Please draw the tray for a drone's GPS module. It swings by hand behind the tail, and it is the first thing to touch the ground, on grit or wet grass.

Datum: the pivot axis and the tray's centre plane, mm. The pivot is a bar 3.5 across. It passes between two fixed cheeks whose inner faces are at x = ±12.7. The tray must stay at any angle it is set to. The tail plate ends 10.6 ahead of the axis, and the tray has to swing past it.

The module is 22 x 22, up to 6 thick at its edge and taller in the middle, and weighs 10 g. It must look at the sky, lie on tape and come out without tools. Its four-wire lead leaves forward, toward the pivot.

1,000 trays a year.

The material itself can be the friction spring here, so I mould the tray in TPU. It is 24.8 mm wide. At the pivot a boss on each side stands out to x = ±13, so the cheeks squeeze each by 0.3 mm. The 3.3 mm bore also grips the bar by 0.1 mm a side. Module and tray, about 13 g with their centre 11 mm from the axis, need at most 0.0014 N m to stay at any angle.

Walls of 1.2 mm surround a floor 2.7 mm above the axis. The module goes in end first: a ramped lip springs over that end and catches 0.8 mm of it, 6.2 mm above the floor. Two nibs squeeze its sides by 0.3 mm each. The top stays open to the sky.

The lead leaves through a 12 mm gap between the two pivot lugs. Underneath, two keels take the landing; the channel between them has sloping flanks, which help it out of the tool. The front corners stay within 9 mm of the axis and so pass the tail plate.

The model, in CadQuery:

```python
"""GPS tray. Swings about x. The module is pressed down onto its tape, end first: the lip springs over that end, and two nibs squeeze its sides."""

import math
import cadquery as cq

DRAFT = 1
SOFT_GRIP = 0.1
LEAD_IN = 0.3
STANDOFF_D = 3.5
GPS_W, GPS_T, GPS_PLAY = 22, 6, 0.2
TRAY_WALL, TRAY_FLOOR_Z, TRAY_GAP, TRAY_BOSS_D = 1.2, 2.7, 12, 5.6
TRAY_W = GPS_W + 2 * (GPS_PLAY + TRAY_WALL)
TRAY_FRONT, TRAY_END, TRAY_KEEL, TRAY_TOP, TRAY_RIM = -3, 22.4, (17, -4), 8.3, 6.3
TRAY_SLOT_Y, KEEL_SLOPE = 4, 15
LIP_ROOT_W, LIP_TIP_W, LIP_PROUD, LIP_CATCH, LIP_T = 10, 6.6, 0.5, 0.8, 1.6
NIB_Y, NIB_D, NIB_GRIP, NIB_RAMP = 16, 1.6, 0.3, 1
CHEEK_SPAN = 25.4
BOSS_SQUEEZE = 0.3
PIVOT_BORE = STANDOFF_D - 2 * SOFT_GRIP


def flipped(corners):
    """The same corners on the other side of the centre line."""
    return [(-x, *rest) for x, *rest in reversed(corners)]


def whole(half):
    return half + flipped(half)


TRAY_ROOM, TRAY_INNER_END = TRAY_W / 2 - TRAY_WALL, TRAY_END - TRAY_WALL
TRAY_CHIN = TRAY_KEEL[1] + TRAY_END - TRAY_KEEL[0]
TRAY_SIDE = [(TRAY_FRONT, -1.6, 1), (-0.8, TRAY_KEEL[1], 1), (*TRAY_KEEL, 0), (TRAY_END, TRAY_CHIN, 0.5),
             (TRAY_END, TRAY_RIM, 0.5), (14, TRAY_RIM, 0.5), (11.5, 4.1, 1), (7, 4.1, 1), (2.5, TRAY_TOP, 1), (TRAY_FRONT, TRAY_TOP, 0.5)]
TRAY_PLAN = whole([(TRAY_W / 2, 2 * TRAY_FRONT, 0), (TRAY_W / 2, TRAY_END - 1.5, 1), (TRAY_W / 2 - 2, TRAY_END + 0.5, 0)])
TRAY_POCKET = whole([(TRAY_ROOM, TRAY_FRONT + TRAY_WALL, 0), (TRAY_ROOM, TRAY_INNER_END - 0.7, 0.3), (TRAY_ROOM - 0.7, TRAY_INNER_END, 0.3)])
TRAY_CHANNEL = whole([(TRAY_GAP / 2 - 0.6, 0, 0), (TRAY_GAP / 2 - 0.6, 7.5, 2), (8.8, 18, 2), (8.8, TRAY_END + 1, 0)])
GPS_END = TRAY_FRONT + TRAY_WALL + GPS_W
LIP_FACE, LIP_TIP, LIP_BACK, LIP_UNDER = GPS_END + 2 * GPS_PLAY, GPS_END - LIP_CATCH, TRAY_END + LIP_PROUD, TRAY_FLOOR_Z + GPS_T + GPS_PLAY
LIP_SIDE = [(LIP_FACE, TRAY_CHIN, 0), (TRAY_END, TRAY_CHIN, 0), (LIP_BACK, TRAY_CHIN + LIP_PROUD, 0), (LIP_BACK, TRAY_RIM, 1),
            (TRAY_INNER_END, LIP_UNDER + LIP_T, 0.3), (GPS_END + 0.1, LIP_UNDER + LIP_T, 0.3), (LIP_TIP, LIP_UNDER + 0.3, 0), (LIP_TIP, LIP_UNDER, 0), (LIP_FACE, LIP_UNDER, 0)]
NIB_X = GPS_W / 2 - NIB_GRIP + NIB_D / 2


def profile(corners):
    """A closed wire of corners with their radii."""
    rounded = [corner for corner in corners if len(corner) > 2 and corner[2]]
    wire = cq.Wire.makePolygon([cq.Vector(*corner[:2], 0) for corner in corners], close=True)
    for radius in sorted({r for *_, r in rounded}):
        places = [(x, y) for x, y, r in rounded if r == radius]
        wire = wire.fillet2D(radius, [v for v in wire.Vertices() if any(math.dist(v.toTuple()[:2], place) < 0.01 for place in places)])
    return wire


def drawn(corners, plane="XY", offset=0):
    """A workplane with the profile ready to extrude."""
    work = cq.Workplane(plane).workplane(offset=offset)
    return work.newObject([profile(corners).moved(work.plane.location)]).toPending()


def upward(corners, height, z=0):
    """Extrudes a plan (x, y) from z."""
    return drawn(corners, offset=z).extrude(height)


def across(corners, reach):
    """Extrudes a side view (y, z) by the reach to both sides."""
    return drawn(corners, "YZ").extrude(reach, both=True)


bottom, boss = TRAY_KEEL[1], CHEEK_SPAN / 2 + BOSS_SQUEEZE
height = TRAY_TOP - bottom

tray = (
    drawn(TRAY_PLAN).extrude(TRAY_TOP, taper=DRAFT)
    .union(drawn(TRAY_PLAN).extrude(bottom, taper=DRAFT))
    .intersect(across(TRAY_SIDE, TRAY_W))
    .cut(upward(TRAY_POCKET, height, TRAY_FLOOR_Z))
)

# Gap for the lead between the lugs, and the channel between the two keels, whose flanks slope
tray = tray.cut(upward(whole([(TRAY_GAP / 2, TRAY_FRONT, 0), (TRAY_GAP / 2, TRAY_SLOT_Y, 0.8)]), height, bottom))
channel = profile(TRAY_CHANNEL)
flared = channel.offset2D(-bottom * math.tan(math.radians(KEEL_SLOPE)), "intersection")[0].translate(cq.Vector(0, 0, bottom))
tray = tray.cut(cq.Workplane(obj=cq.Solid.makeLoft([channel, flared], True)))

# Tapered lip, and upright nibs with a cone for a lead-in
tray = tray.union(across(LIP_SIDE, LIP_ROOT_W / 2))
taper = [(LIP_ROOT_W / 2, LIP_FACE), (LIP_TIP_W / 2, LIP_TIP), (LIP_ROOT_W / 2, LIP_TIP)]
for corners in (taper, flipped(taper)):
    tray = tray.cut(upward(corners, height, TRAY_RIM))
nib = (
    cq.Workplane("XZ")
    .polyline([(0, TRAY_FLOOR_Z), (NIB_D / 2, TRAY_FLOOR_Z), (NIB_D / 2, TRAY_RIM),
               (NIB_GRIP, TRAY_RIM + NIB_RAMP), (0, TRAY_RIM + NIB_RAMP)])
    .close()
    .revolve(360, (0, 0), (0, 1))
)
for side in (1, -1):
    tray = tray.union(nib.translate((side * NIB_X, NIB_Y, 0)))

# Friction bosses, and the bore that grips the pivot bar
for side in (1, -1):
    tray = tray.union(
        cq.Workplane("YZ", origin=(side * TRAY_ROOM, 0, 0))
        .circle(TRAY_BOSS_D / 2)
        .extrude(side * (boss - TRAY_ROOM))
    )
bore = (
    cq.Workplane("XY")
    .polyline([(-boss, 0), (-boss, PIVOT_BORE / 2 + LEAD_IN), (-boss + LEAD_IN, PIVOT_BORE / 2),
               (boss - LEAD_IN, PIVOT_BORE / 2), (boss, PIVOT_BORE / 2 + LEAD_IN), (boss, 0)])
    .close()
    .revolve(360, (0, 0), (1, 0))
)
result = tray.cut(bore)
```
